Two of each machine's three safety scanners need a stand: 300 stands a year. Each stand holds one scanner upright beside a steel floor beam, so that its scan plane lies just under 300 mm above the floor.

Heights are from the floor. The beam's flat flank runs from 36 to 104 mm and belongs to a welded, painted frame. The scanner weighs 1.2 kg, is 90 mm wide and fixes with two M6 screws, 70 mm apart on a level line at height 400. They go 6 mm into whatever is behind. Its back must lie flat and parallel to the beam's flank, and its body reaches from 412 down to 266 mm.

Expect boots and trolleys: allow a 200 N knock at scanner height, square to the flank, without permanent bending.

A flat plate does the whole job: one end lies on the beam, the other is the scanner's seat. It is laser-cut from 6.35 mm S235, tapped, welded to the frame and painted with it.

The knock decides the section. At the top of the flank it gives 200 N × 296 mm = 59 N m. A plate 100 mm wide and 6.35 mm thick has 672 mm³, so the stress is 88 MPa, well below yield. The plate springs about 4 mm and returns. The thickness also gives the M6 screws their full 6 mm of thread, so no nuts are needed behind.

The plate is 380 mm long, from height 420 down to 40. That lays 64 mm of it on the flank for the weld. The 100 mm width leaves 5 mm beside the scanner on each side, and the corners are rounded to 8 mm because people walk past.

The part in FreeCAD (millimetres):

```python
"""Scanner stand. The origin lies midway between the scanner's two screws, 400 above the floor, on the face that the scanner sits on; y points to the floor."""

import FreeCAD as App
import Part
from FreeCAD import Vector


def both(v):
    return -v, v


SCANNER_HOLES = [(u, 0) for u in both(35)]
SCANNER_STAND = (100, 380, 6.35)


def tap(shape, places, m, start, stop):
    """A thread at its major diameter."""
    holes = [Part.makeCylinder(m / 2, abs(stop - start), Vector(u, v, min(start, stop))) for u, v in places]
    return shape.cut(holes)


width, length, thick = SCANNER_STAND
stand = Part.makeBox(width, length, thick, Vector(-width / 2, -20, -thick))
stand = stand.makeFillet(8, [e for e in stand.Edges if abs(e.BoundBox.ZLength - thick) < 0.01])
stand = tap(stand, SCANNER_HOLES, 6, 0, -thick)

result = stand
Part.show(result)
```
